Design the outer tube of a tissue-homogenizing probe; 160 a year. Origin: the lower tip, on the axis.

- Above: a collar with its lower face at z = 109 and a socket 12.02 mm across and 12 deep.
- Inside: a 5 mm shaft at up to 25,000 rpm. Its knife is 10.1 mm across, from z = 0.5 to 16.5, with prongs on the lowest 8 mm.
- A PTFE bush, 10.56 mm outside and 10 long, guides the shaft; its top is at z = 27. The sample must wet it, and it must rinse clean.
- Outside: sample tubes of 17 mm bore. The sample stands up to 70 mm up the probe, the rinse 77 to 83.

Tissue has to be drawn in at the tip and thrown out sideways past the knife. Expect saline, detergent and ultrasound.

I start from seamless 316 tube, 13 mm outside and 10 inside. That leaves 2 mm to the sample tube's wall for liquid to circulate. Lathe work does the ends, and the mill cuts the openings.

The bottom 27 mm are bored to 10.5. This one bore presses the bush by 0.06 mm, stops it on a shoulder and leaves 0.2 mm round the knife, the gap that shears the tissue. Four windows, 3.2 x 7 mm, stand at the height of the prongs and let the liquid out. The tip is bevelled.

A 4 mm hole through both walls at z = 28 reaches just below the bush's top, so liquid gets to the bush and no puddle stays on it. A 3 mm hole at z = 98, above the rinse, lets the air in and out. The 12 mm spigot, 11.5 long, stops short of the socket's floor, so the shoulder seats on the collar for welding.

The model, in build123d:

```python
"""Stator tube."""

from build123d import *

RIGHT = (1, 0, 0)
ON_BASE = (Align.CENTER, Align.CENTER, Align.MIN)
ARM_T = 3
ARM_Z = 390
PROBE_Z = ARM_Z + ARM_T  # height of the socket's floor in the machine, as TIP_Z is the tip's
TIP_Z = 272
STATOR_D, STATOR_BORE, STATOR_L = 13, 10, PROBE_Z - 0.5 - TIP_Z
STATOR_SPIGOT = (12, 11.5)
STATOR_SEAT = (10.5, 27)
WINDOWS, WINDOW, WINDOW_Z = 4, (7, 3.2), 6
SIDE_HOLES = ((4, STATOR_SEAT[1] + 1), (3, 98))  # diameter, height: the lower goes through both walls and drains the tube down to the bush


def holes(points, way, d, depth):
    """Round holes from these points along a direction."""
    with Locations(*[Plane(origin=p, z_dir=way) for p in points]):
        Cylinder(d / 2, depth, align=ON_BASE, mode=Mode.SUBTRACT)


def turned(profile, mode=Mode.ADD):
    """A body of revolution about z from corners (diameter, z)."""
    revolve(Face(Wire.make_polygon([(d / 2, 0, z) for d, z in profile])), Axis.Z, mode=mode)


(seat, deep), (spigot, long) = STATOR_SEAT, STATOR_SPIGOT
with BuildPart() as tube:
    turned([(seat, 0), (STATOR_D - 1.8, 0), (STATOR_D, 1.5), (STATOR_D, STATOR_L - long), (spigot, STATOR_L - long),
            (spigot, STATOR_L - 0.4), (spigot - 0.8, STATOR_L), (STATOR_BORE, STATOR_L), (STATOR_BORE, deep), (seat, deep)])  # bevelled tip
    for k in range(WINDOWS // 2):
        with BuildSketch(Plane.YZ.rotated((0, 0, 360 * k / WINDOWS))):
            with Locations((0, WINDOW_Z)):
                SlotOverall(*WINDOW, rotation=90)
        extrude(amount=STATOR_D, both=True, mode=Mode.SUBTRACT)
    for (d, z), start in zip(SIDE_HOLES, (-STATOR_D, 0)):
        holes([(start, 0, z)], RIGHT, d, 2 * STATOR_D)

result = tube.part
```
